A gauge head hangs from a screwed vacuum port by this nut, which users tighten by hand and sometimes with a pin spanner.

Datum: the rear face of the collar on the gauge's brass pipe; + is toward the port.

- Pipe behind the collar: 14 mm across and 13.5 mm long, ending at a flange. The nut turns and slides on it.
- Collar: 17 mm across, from 0 to +4.5. The nut pulls on its rear face.
- Port: M20 x 1.5 external thread, beginning just beyond the collar. An O-ring is squeezed between the two.
- With the nut against the collar, at least 9 mm of pipe must be free behind it for a spanner.
- Pin spanner: two opposed 2.5 mm pins.
- Load: 33 N from 2 bar inside, the 0.27 kg head, and the O-ring's squeeze.
- Room: 30 mm across.
- 3,000 a year.

Fingers do most of the work, so the outside is a diamond knurl, 24 mm across, on a 23.5 mm body. Brass is turned, threaded and knurled from bar, and runs smoothly on the port's thread.

The end wall is 4 mm thick with a 14.2 mm bore, 0.2 mm over the pipe. It leaves 13.5 - 4 = 9.5 mm of pipe free behind the nut and gives the collar a solid shoulder. The same wall takes two opposed pin holes, 2.7 mm across and 2.5 mm deep, in a smooth band that the knurl does not reach. In 2.5 mm holes the spanner's 2.5 mm pins would have no play; these give them 0.2 mm, and still leave 0.65 mm of the wall on either side.

Inside, a relief 20.3 mm across and 3 mm long lets the threading tool run out. The wall there is 1.6 mm. The M20 x 1.5 thread fills the last 7 mm. Of this, 5.5 mm reaches beyond the collar, enough for about three turns on the port. The total length is 14 mm.

CAD program (CadQuery, mm):

```python
"""Union nut: z runs toward the port from the outer face of the end wall; the brief's datum, the collar's rear face, is at z = 4."""

from math import hypot, pi
import cadquery as cq

UNION_D, UNION_L, BAND_D, BAND_L, UNION_CHAMFER = 24, 14, 23.5, 6, 0.8
KNURL_TEETH, KNURL_ROWS, KNURL_H, KNURL_ROOT = 60, 7, 0.3, 0.1
TOMMY_D, TOMMY_Z = 2.7, 2  # 0.2 over the spanner's 2.5 mm pins
UNION_THREAD_D, UNION_WALL, UNION_BORE, RELIEF_D, RELIEF_W, TOMMY_DEPTH = 20, 4, 14.2, 20.3, 3, 2.5  # M20 x 1.5


def section(*corners):
    """Half section of a round piece, from (radius, z) corners."""
    return cq.Workplane("XZ").polyline(corners).close()


thread, relief_end = UNION_THREAD_D / 2, UNION_WALL + RELIEF_W
across, along = pi * UNION_D / KNURL_TEETH, 2 * (UNION_L - UNION_CHAMFER - BAND_L) / (KNURL_ROWS + 1)


def rhombus(inset):
    """Corners of a knurl diamond with its sides moved in by inset."""
    scale = 1 - 2 * inset * hypot(across, along) / (across * along)
    y, z = scale * across / 2, scale * along / 2
    return [(y, 0), (0, z), (-y, 0), (0, -z)]


diamond = (
    cq.Workplane("YZ", origin=(UNION_D / 2 - KNURL_H, 0, 0))
    .polyline(rhombus(KNURL_ROOT / 2)).close()
    .workplane(offset=KNURL_H)
    .polyline(rhombus(KNURL_ROOT / 2 + KNURL_H)).close()  # 45 degree flanks
    .loft()
    .val()
)

nut = section(
    (UNION_BORE / 2, 0), (BAND_D / 2, 0), (BAND_D / 2, UNION_L - UNION_CHAMFER + (UNION_D - BAND_D) / 2),
    (UNION_D / 2 - UNION_CHAMFER, UNION_L), (thread, UNION_L),
    (thread, relief_end), (RELIEF_D / 2, relief_end), (RELIEF_D / 2, UNION_WALL),
    (UNION_BORE / 2, UNION_WALL),
).revolve(360, (0, 0), (0, 1))

# diamond knurl
knurl = cq.Workplane().newObject([
    diamond.moved(cq.Location((0, 0, BAND_L + row * along / 2), (0, 0, 1), (row + 0.5) * 180 / KNURL_TEETH + tooth * 360 / KNURL_TEETH))
    for row in range(1, KNURL_ROWS + 1)
    for tooth in range(KNURL_TEETH)
])
nut = nut.union(knurl)

for side in (1, -1):
    face = cq.Plane(origin=(0, side * BAND_D / 2, TOMMY_Z), xDir=(1, 0, 0), normal=(0, side, 0))
    nut = nut.cut(cq.Workplane(face).circle(TOMMY_D / 2).extrude(-TOMMY_DEPTH))  # for a pin spanner

result = nut
```
